Closing the top of a valve's gearbox, this cover also carries the upper journal of the gear inside and shows how far the valve is open. Heights are from the gasket on the housing's rim. The housing is 187 mm across, with a 162 H7 chamber and four M6 threads on a 173 mm circle. The gear's hub, 64.92 mm, passes through up to 15.5, with an O-ring in a 4 mm groove round it, centred at 7, that seals in the cover's bore; its 76 mm shoulder lies at -16 and needs 0.3 mm of end play. The hub presses sideways with up to 9 kN. A pointer plate, 90 mm across, turns with the hub from 20 mm up, over a quarter turn to either side of shut depending on the valve's hand. Rain falls on it; 600 a year.

The side load should reach the housing without leaning on the screws. A 161.95 mm spigot, 4.5 mm deep, fits the chamber closely and passes the 9 kN on; four M6 screws only hold the cover down.

Ductile iron, sand-cast with its hole and turned on both sides, serves as bearing and lid in one piece. The plate is 13 mm thick. A boss 84 mm across reaches down to -15.7, which sets the end play and makes the 65 mm journal about 30 mm long; less the chamfers and the O-ring's groove, 24 mm of it bears, at about 5.7 MPa.

Screw heads sit in counterbores 6.5 mm deep, 0.5 below the surface. On a 155 mm raised pad, thirteen ticks stand every 15° over 180°, so one cover suits valves of either hand. They run from 50 to 68 mm radius, outside the pointer plate, where they can be read from above.

The model, in CadQuery:

```python
"""Gear cover. z = 0 on the gasket; the spigot passes the upper journal's load into the drum."""

import cadquery as cq

TRAVEL = 90
EDGE_BREAK = 0.5  # of the cut edges that a hand meets
WHEEL_HUB_D = 65
WHEEL_SHOULDER_Z = 18
WHEEL_END_PLAY = 0.3
DRUM_TOP = 33.5
DRUM_D = 187
CHAMBER_D, JOURNAL_BOSS_D = 162, 84  # the chamber is bored with the gear's lower journal, in the housing, and centres the cover
GASKET_T = 0.5  # oil-proof gasket paper
COVER_T, COVER_PAD_D, COVER_PAD_H, COVER_CIRCLE, COVER_GRIP = 13, 155, 2, 173, 6.5
COVER_SPIGOT_H, COVER_PLAY = 4.5, 0.05  # h7 in the chamber's H7
TICKS, TICK_FROM, TICK_TO, TICK_W, TICK_DEPTH, TICK_BREAK = 13, 50, 68, 3, 1, 0.3
CLEARANCE = {3: 3.4, 5: 5.5, 6: 6.6, 8: 9, 10: 11, 12: 13.5}
COUNTERBORE = {6: 10.5, 8: 14}
COVER_Z = DRUM_TOP + GASKET_T
COVER_BOSS_Z = WHEEL_SHOULDER_Z + WHEEL_END_PLAY - COVER_Z

boss, top, bore, spigot = COVER_BOSS_Z, COVER_T + COVER_PAD_H, WHEEL_HUB_D / 2, (CHAMBER_D - COVER_PLAY) / 2
cover = (
    cq.Workplane("XZ")
    .moveTo(bore, boss + 2)
    .lineTo(bore + 0.8, boss)
    .lineTo(JOURNAL_BOSS_D / 2 - 1, boss)
    .lineTo(JOURNAL_BOSS_D / 2, boss + 1)
    .lineTo(JOURNAL_BOSS_D / 2, -COVER_SPIGOT_H - 1.5)
    .tangentArcPoint((1.5, 1.5))
    .lineTo(spigot - 0.5, -COVER_SPIGOT_H)
    .lineTo(spigot, 0.5 - COVER_SPIGOT_H)
    .lineTo(spigot, 0)
    .lineTo(DRUM_D / 2 - EDGE_BREAK, 0)
    .lineTo(DRUM_D / 2, EDGE_BREAK)
    .lineTo(DRUM_D / 2, COVER_T - 1.5)
    .tangentArcPoint((-1.5, 1.5))
    .lineTo(COVER_PAD_D / 2 + COVER_PAD_H, COVER_T)
    .lineTo(COVER_PAD_D / 2, top)
    .lineTo(bore + 0.5, top)
    .lineTo(bore, top - 0.5)
    .close()
    .revolve(360, (0, 0), (0, 1))
)

# four screws, at 45 degrees to the axes
screw_plane = cq.Workplane("XY", origin=(0, 0, COVER_T))
cover = cover.copyWorkplane(screw_plane).polarArray(COVER_CIRCLE / 2, 45, 360, 4).hole(CLEARANCE[6])
cover = (
    cover.copyWorkplane(screw_plane)
    .polarArray(COVER_CIRCLE / 2, 45, 360, 4)
    .cskHole(COUNTERBORE[6], COUNTERBORE[6] + 2 * EDGE_BREAK, 90, depth=COVER_T - COVER_GRIP)
)

# the scale: a quarter turn to each side of shut, for valves of either hand
cover = (
    cover.copyWorkplane(cq.Workplane("XY", origin=(0, 0, top)))
    .polarArray((TICK_FROM + TICK_TO) / 2, -TRAVEL, 2 * TRAVEL, TICKS)
    .slot2D(TICK_TO - TICK_FROM, TICK_W)
    .cutBlind(-TICK_DEPTH)
)
cover = cover.faces(">Z").edges().filter(lambda edge: not edge.IsClosed()).chamfer(TICK_BREAK)

result = cover
```
